Needed: 40 a year of the shaft that holds the inner end of a spiral balancing spring in a prosthetic forearm and winds it when the wearer adjusts the lift. Z runs along the shaft, with z 0 midway between the frame's sides; sizes in mm.
- Bearings, for a 6 mm shaft: a bronze bush from z −18 to −13.3 and a reamed nylon bore from z 15 to 18. Nothing may stand out beyond z ±18.
- Spring: 1.4 N m. Its inner end is a flat hook 0.8 thick, from z −13.1 to 1.7, reaching to 0.6 from the axis.
- A plastic lid turns on the shaft from z 3.2 to 5.2.
- A worm wheel with a 6 mm bore is fixed by a 2.5 mm hardened cross pin at z 7.6.
- The shaft goes in last, from the +Z side, through wheel, lid and spring.

Going in last decides the shape. The hook is already in place, so the shaft needs a groove that is open at the end which enters first. I mill it 1.7 mm wide from z −18 to 2.85. It passes the hook's end at 1.7 but stops 0.35 mm short of the lid, which therefore runs on an unbroken surface. The groove's floor lies 0.5 mm short of the axis, 0.1 mm under the hook's tip, and leaves 3.5 mm of metal beneath.

The rest is a plain bar, 5.97 mm across and 36 mm long, turned from 303 stainless, which cuts cleanly and does not rust. The cross hole is reamed to 2.49 mm, so the pin presses in. At 1.4 N m the pin carries 235 N on each side, or 48 MPa of shear. The edges are tumbled so that they do not score the lid on the way through.

CAD program (CadQuery, mm):

```python
"""Spring arbor."""

import cadquery as cq

CASSETTE_Z = (15, 18)
HOOK_FLOOR = 0.5
HOOK_END = 2
ARBOR_D = 6
ARBOR_PIN = (2.5, 12)
ARBOR_PIN_Z = 7.6


def dowel_hole(d):
    """The undersize reamer for a pressed dowel."""
    return round(d - (0.02 if d > 3 else 0.01), 2)


arbor = (
    cq.Workplane("XY")
    .circle((ARBOR_D - 0.03) / 2)
    .extrude(CASSETTE_Z[1], both=True)
    .faces("<Z or >Z")
    .edges()
    .chamfer(0.3)
)

hook_slot = (
    cq.Workplane("YZ")
    .workplane(offset=HOOK_FLOOR)
    .center(0, (HOOK_END - 20) / 2)
    .slot2D(HOOK_END + 20 + 2 * 0.85, 2 * 0.85, 90)
    .extrude(4 - HOOK_FLOOR)
)

pin_hole = (
    cq.Workplane("YZ")
    .center(0, ARBOR_PIN_Z)
    .circle(dowel_hole(ARBOR_PIN[0]) / 2)
    .extrude(ARBOR_D, both=True)
)

result = arbor.cut(hook_slot).cut(pin_hole)
```
